Thirty of these a year join the hip servo of a robot leg to its lift servo. Datum: hip axis, x outward, z = 0 on the hip servo's ears.

Above, the bracket hangs on a disc horn: 20 mm disc at z 14 to 16, 8.6 mm hub down to z 10.3, two M2 screws 15 mm apart on the x axis. The hip turns ±60°. Its servo and holder lie below z 9.5 and, on the outward side, within a radius of 26.2.

The lift servo lies on its side, shaft axis at x 46, z −27, pointing to +y, with its ears' face at y 10. Its case, 19.7 × 40.7 mm, is centred at z −17. Ear holes for M3: x 41 and 51, z 7.25 and −41.25; each ear has a rib 2 mm high.

The foot pushes up with 10.5 N at x 81. Stall torque is 1.08 N m.

The bracket has to reach over the hip servo and down beside it, so it is an angle. An arm 6 mm thick lies at z 10 to 16, and a 4 mm wall at x 31 to 35 fits between the holder's corner and the lift servo's case.

Outside the horn's seat, the wall is stressed most: 10.5 N × 48 mm on a section of 28 × 4 mm gives 6.7 MPa. If the lift servo stalls with the foot there, 35 mm from its shaft, the foot pushes with 1080 / 35 = 31 N, and the wall has 20 MPa. PLA bears about 50 MPa along its layers, so the wall holds if the layers don't part. So the bracket is printed on its side, with layers running round the corner, and the corner has a 2.5 mm radius inside.

Two lugs, 4 mm thick, carry the servo's ears above and below its case. Counterbores leave 2.6 mm under the screw heads, and reliefs clear the ribs.

The horn sits in a 20.4 mm seat. Its M2 screws form their thread in drilled 1.7 mm pilots, so they drive without play. There is no lower pivot; the servo's bearings carry the leg.

CAD program (FreeCAD, mm):

```python
"""Hip bracket."""

import FreeCAD as App
import Part
from FreeCAD import Vector

X, Y, Z = Vector(1, 0, 0), Vector(0, 1, 0), Vector(0, 0, 1)
COXA, COXA_DROP, COXA_SIDE = 46, 27, 10
SERVO_L = 40.7
SERVO_MID = -10
EAR_L = 54
EAR_PITCH = (48.5, 10)
EAR_HOLES = [(SERVO_MID + i * EAR_PITCH[0] / 2, j * EAR_PITCH[1] / 2) for i in (1, -1) for j in (1, -1)]
EAR_RIB_W, EAR_RIB_H = 1.8, 2  # a stiffening rib on each ear
WINDOW_L, WINDOW_W = 41.2, 20.3
HORN_D = 20
HORN_T = 2
HORN_HUB_D = 8.6
HORN_BOLT_R = 7.5
LINK_IN, LINK_OUT = 10, 16
HORN_PILOT = 1.7  # the M2 screws form their thread in horn and link alike, and drive without play
M3_CLEAR = 3.4
M3_HEAD_CLEAR = 6.2
PLAY = 0.2
LEAD_IN = 0.5
EAR_GRIP = 2.6  # what a lug keeps under the sunk heads of the ear screws
BRACKET_W, BRACKET_WALL_X, BRACKET_WALL_T, BRACKET_BOTTOM = 28, 31, 4, -47.5
LUG_T, LUG_END, BRACKET_EDGE = 4, 57, 0.8


def both_sides(points):
    """A closed outline from its half at +x."""
    return [*points, *((-x, y) for x, y in reversed(points))]


LIFT_PLANE = App.Placement(Vector(COXA, COXA_SIDE, -COXA_DROP), App.Rotation(X, -90))
LIFT_SERVO = LIFT_PLANE * App.Placement(Vector(0, 0, 0), App.Rotation(Z, 90))


def pair(x, *ys):
    return [(i * x, y) for y in ys for i in (1, -1)]


HORN_SCREWS = pair(HORN_BOLT_R, 0)


def span(x0, x1, y0, y1, z0, z1):
    """A box between six faces."""
    return Part.makeBox(x1 - x0, y1 - y0, z1 - z0, Vector(x0, y0, z0))


def edges_along(shape, axis):
    """The straight edges parallel to an axis."""
    return [e for e in shape.Edges if isinstance(e.Curve, Part.Line) and abs(e.Curve.Direction.dot(axis)) > 0.9999]


def horn_seat():
    """The room for a disc horn, and the pilot holes of its two screws."""
    r = HORN_D / 2 + PLAY
    disc = Part.makeCylinder(r, HORN_T, Vector(0, 0, LINK_OUT - HORN_T))
    parts = [
        Part.makeCone(r, r + LEAD_IN, LEAD_IN, Vector(0, 0, LINK_OUT - LEAD_IN)),
        Part.makeCylinder(HORN_HUB_D / 2 + PLAY, LINK_OUT - LINK_IN, Vector(0, 0, LINK_IN)),
    ]
    for x, y in HORN_SCREWS:
        parts.append(Part.makeCylinder(HORN_PILOT / 2, LINK_OUT - LINK_IN, Vector(x, y, LINK_IN)))
    return disc.fuse(parts).removeSplitter()


def ear_ribs(grow=0):
    """The ribs on a servo's ears; grown, the relief for them"""
    w = EAR_RIB_W / 2 + grow
    outline = both_sides([(EAR_L / 2 + grow, 0), (EAR_L / 2 + grow, 0.5 + grow), (SERVO_L / 2, EAR_RIB_H + grow)])
    points = [Vector(SERVO_MID + x, -w, z) for x, z in outline]
    return Part.Face(Part.makePolygon(points + points[:1])).extrude(Vector(0, 2 * w, 0))


def window_outline(grow, z):
    """The outline of the servo's window, grown on every side."""
    x, y = WINDOW_L / 2 + grow, WINDOW_W / 2 + grow
    points = [Vector(SERVO_MID + i * x, j * y, z) for i, j in ((-1, -1), (1, -1), (1, 1), (-1, 1))]
    return Part.makePolygon(points + points[:1])


def servo_seat(thickness):
    """The window, the four counterbored screw holes and the relief for the ribs of a standard servo."""
    window = Part.Face(window_outline(0, 0)).extrude(Vector(0, 0, thickness))
    parts = [Part.makeLoft([window_outline(LEAD_IN, 0), window_outline(0, LEAD_IN)], True, True)]
    for x, y in EAR_HOLES:
        parts.append(Part.makeCylinder(M3_CLEAR / 2, thickness, Vector(x, y, 0)))
        parts.append(Part.makeCylinder(M3_HEAD_CLEAR / 2, thickness - EAR_GRIP, Vector(x, y, EAR_GRIP)))
    parts.append(ear_ribs(2 * PLAY))
    return window.fuse(parts).removeSplitter()


def lug(z0, z1, radius):
    """A lug with a rounded end."""
    blank = span(BRACKET_WALL_X, LUG_END, COXA_SIDE, COXA_SIDE + LUG_T, z0, z1)
    ends = [e for e in edges_along(blank, Y) if abs(e.CenterOfMass.x - LUG_END) < 0.01]
    return blank.makeFillet(radius, ends)


half, wall_out = BRACKET_W / 2, BRACKET_WALL_X + BRACKET_WALL_T
window_top, window_bottom = (-COXA_DROP - SERVO_MID + i * WINDOW_L / 2 for i in (1, -1))
horn, seat = horn_seat(), servo_seat(LUG_T)

nose = Part.Arc(Vector(0, half, LINK_IN), Vector(-half, 0, LINK_IN), Vector(0, -half, LINK_IN)).toShape()
sides = Part.makePolygon([
    Vector(0, -half, LINK_IN),
    Vector(wall_out, -half, LINK_IN),
    Vector(wall_out, half, LINK_IN),
    Vector(0, half, LINK_IN),
])
arm = Part.Face(Part.Wire([nose] + sides.Edges)).extrude(Vector(0, 0, LINK_OUT - LINK_IN))
wall = span(BRACKET_WALL_X, wall_out, -half, half, BRACKET_BOTTOM, LINK_IN)
bracket = arm.fuse(wall).removeSplitter()
for x, z in ((BRACKET_WALL_X, LINK_IN), (wall_out, LINK_OUT)):
    bend = [e for e in edges_along(bracket, Y) if abs(e.CenterOfMass.x - x) + abs(e.CenterOfMass.z - z) < 0.01]
    bracket = bracket.makeFillet(2.5, bend)

# Two round-ended lugs carry the ears of the lift servo.
lugs = [lug(window_top, LINK_OUT, 6), lug(BRACKET_BOTTOM, window_bottom, 4.5)]
bracket = bracket.fuse(lugs).removeSplitter()
root = [e for e in edges_along(bracket, Z) if abs(e.CenterOfMass.x - wall_out) + abs(e.CenterOfMass.y - COXA_SIDE) < 0.01]
bracket = bracket.makeFillet(1.5, [min(root, key=lambda e: e.CenterOfMass.z)])

# The arm's upper edge is broken, round its nose and on down the wall's free side.
free_side = [e for e in edges_along(bracket, X) if abs(e.CenterOfMass.y + half) < 0.01]
bracket = bracket.makeChamfer(BRACKET_EDGE, [max(free_side, key=lambda e: e.CenterOfMass.z)])

bracket = bracket.cut(seat.transformed(LIFT_SERVO.toMatrix()))
bracket = bracket.cut(horn)

result = bracket.removeSplitter()
Part.show(result)
```
